The negative end of an AA cell holder in a toy needs a contact that carries the cell's spring and takes a soldered lead. Datum: middle of the holder, z up from its underside, y along the cell.
- It sits on an upright plastic end wall, y = -27.65 to -29.15 at the foot, which narrows to 1.23 mm at its top, z = 20. The cover lies at z = 21.8.
- Outside the wall, the holder's flange lies at z = 9 and the inside of the cover's end at y = -29.9. The lead leaves through a notch in the cover, x = 0.5 to 3.5, up to z = 10.
- On the wall's inner face is a barb 3 mm wide, from z = 6.3 to 8.2, standing out 0.7 mm. Shoulders on both sides leave 8.2 mm between them.
- The spring is 5.5 mm outside and 4.5 mm inside, on the cell's axis at z = 14. It presses with about 4.6 N and must not slip sideways.
- Current: 0.25 A, and 1 A with the motor stalled.
- It goes on by hand from above, and must stay on when cells are changed.
- 50,000 a year.

A clip pushed down over the wall needs no other fastener. Brass strip, 0.3 mm thick, conducts, springs and solders well. It is pierced, sheared and folded in one run, then nickel plated so that the contact stays clean.

The clip is 8 mm wide, 0.1 mm a side less than the room between the shoulders. Its legs stand 1.2 mm apart. The wall is 1.23 mm thick at its top, so the clip starts easily, and 1.5 mm at the legs' feet, so they pinch it. The inner leg reaches down to z = 5 and has a window, 3.3 x 2.1 mm, that snaps over the barb. The outer leg is shorter, since it ends 0.2 mm above the flange, and takes the lead at its foot, in the notch. Elsewhere the cover leaves only 0.4 mm for solder.

To seat the spring, two tabs are turned out of the inner leg at the cell's axis. They are 1.5 mm wide, stand out 1.5 mm and measure 3.9 mm across, which leaves 0.16 mm between their corners and the coils. They come out of the strip itself, so no separate seat is needed. They don't hold the spring lengthwise, so its end coil is soldered to the leg before the clip goes on the wall; otherwise it could drop out when the cell is changed.

The part in build123d (millimetres):

```python
"""Minus contact: a clip with two tabs turned out of its long leg to seat the spring.
Its origin, on the inside of its back, lies at y = -28.4, z = 20.1 in the holder; its x axis points away from the cell."""

from math import radians, tan
from build123d import *

CUT = Mode.SUBTRACT
DRAFT = 1.0
SPRUNG_GRIP = 0.15
CELL_Z = 14
END_WALL = (27.65, 29.15)
END_WALL_H = 20
STRIP, CONTACT_W, CONTACT_FEET, CONTACT_R = 0.3, 8, (5, 9.2), 0.3
CONTACT_BARB_W = 3
CONTACT_BARB_Z = (6.3, 8.2)
SEAT_TAB_W, SEAT_TAB_H, SEAT_TAB_OUT, SEAT_TAB_R, SEAT_SLOT = 1.5, 1.5, 1.95, 0.25, 0.5  # two tabs of the minus contact stand in the spring


def lean(height, draft=DRAFT):
    return abs(height) * tan(radians(draft))


def inset(points, by):
    """A polygon with all its sides moved inward."""
    corners = [Vector(*p) for p in points]
    way = 1 if sum(a.cross(b).Z for a, b in zip(corners, corners[1:] + corners[:1])) > 0 else -1
    moved = []
    for before, here, after in zip(corners[-1:] + corners[:-1], corners, corners[1:] + corners[:1]):
        m, n = (Vector(0, 0, way).cross(side.normalized()) for side in (here - before, after - here))
        moved.append(tuple(here + (m + n) * (by / (1 + m.dot(n))))[:2])
    return moved


def rectangle(x, y):
    return [(x[0], y[0]), (x[1], y[0]), (x[1], y[1]), (x[0], y[1])]


def about(half):
    return -half, half


def polygon(points, radius=0, plane=Plane.XY):
    """A sketch of a polygon, with one corner radius or one for each corner."""
    with BuildSketch(plane) as sketch:
        Polygon(*points, align=None)
        for point, r in zip(points, radius if isinstance(radius, list) else [radius] * len(points)):
            if r:
                fillet(sketch.vertices().sort_by_distance((*point, 0))[0], r)
    return sketch.sketch


def pad(points, z, radius=0, draft=DRAFT, plane=Plane.XY, mode=Mode.ADD):
    """Extrudes a polygon from z[0] to z[1], narrowing by the draft on the way."""
    loft([polygon(points, radius, plane.offset(z[0])), polygon(inset(points, lean(z[1] - z[0], draft)), radius, plane.offset(z[1]))], ruled=True, mode=mode)


CONTACT_GAP = END_WALL[1] - END_WALL[0] - 2 * SPRUNG_GRIP
CONTACT_TOP = END_WALL_H + 0.1
CONTACT_LEGS = [CONTACT_TOP - z for z in CONTACT_FEET]
CONTACT_WINDOW = rectangle(about(CONTACT_BARB_W / 2 + 0.15), (CONTACT_BARB_Z[0] - 0.1, CONTACT_BARB_Z[1] + 0.1))


def make_cell_contact():
    """A clip over the tray's end wall, from the inside of its back; its long leg, toward -x, faces the cell, and snaps over the wall's barb."""
    def clip(out):
        return [(-CONTACT_GAP / 2 - out, -CONTACT_LEGS[0]), (CONTACT_GAP / 2 + out, -CONTACT_LEGS[0]), (CONTACT_GAP / 2 + out, out), (-CONTACT_GAP / 2 - out, out)]

    with BuildPart() as contact:
        extrude(polygon(clip(STRIP), [0, 0, CONTACT_R + STRIP, CONTACT_R + STRIP], Plane.XZ), CONTACT_W / 2, both=True)
        extrude(polygon(clip(0), [0, 0, CONTACT_R, CONTACT_R], Plane.XZ), CONTACT_W / 2, both=True, mode=CUT)
        pad(rectangle((0, 2), about(CONTACT_W)), (-CONTACT_LEGS[1], -CONTACT_LEGS[0]), draft=0, mode=CUT)
        pad([(y, z - CONTACT_TOP) for y, z in CONTACT_WINDOW], (0, -2), STRIP / 2, 0, Plane.YZ, CUT)
    return contact.part


face, middle, root = -CONTACT_GAP / 2 - STRIP, CELL_Z - CONTACT_TOP, SEAT_TAB_OUT + SEAT_TAB_R
tab = [(0, root + 0.1), (0, SEAT_TAB_OUT), (-SEAT_TAB_H, SEAT_TAB_OUT), (-SEAT_TAB_H, SEAT_TAB_OUT - STRIP), (STRIP, SEAT_TAB_OUT - STRIP), (STRIP, root + 0.1)]
with BuildPart() as contact:
    add(make_cell_contact())
    pad(rectangle(about(SEAT_TAB_W / 2 + SEAT_SLOT), (middle - root, middle + root)), (0, -2), draft=0, plane=Plane.YZ, mode=CUT)
    for way in about(1):
        side = [(face + x, middle + way * z) for x, z in tab]
        extrude(polygon(side, [0, SEAT_TAB_R, 0, 0, SEAT_TAB_R + STRIP, 0], Plane.XZ), SEAT_TAB_W / 2, both=True)

result = contact.part
```
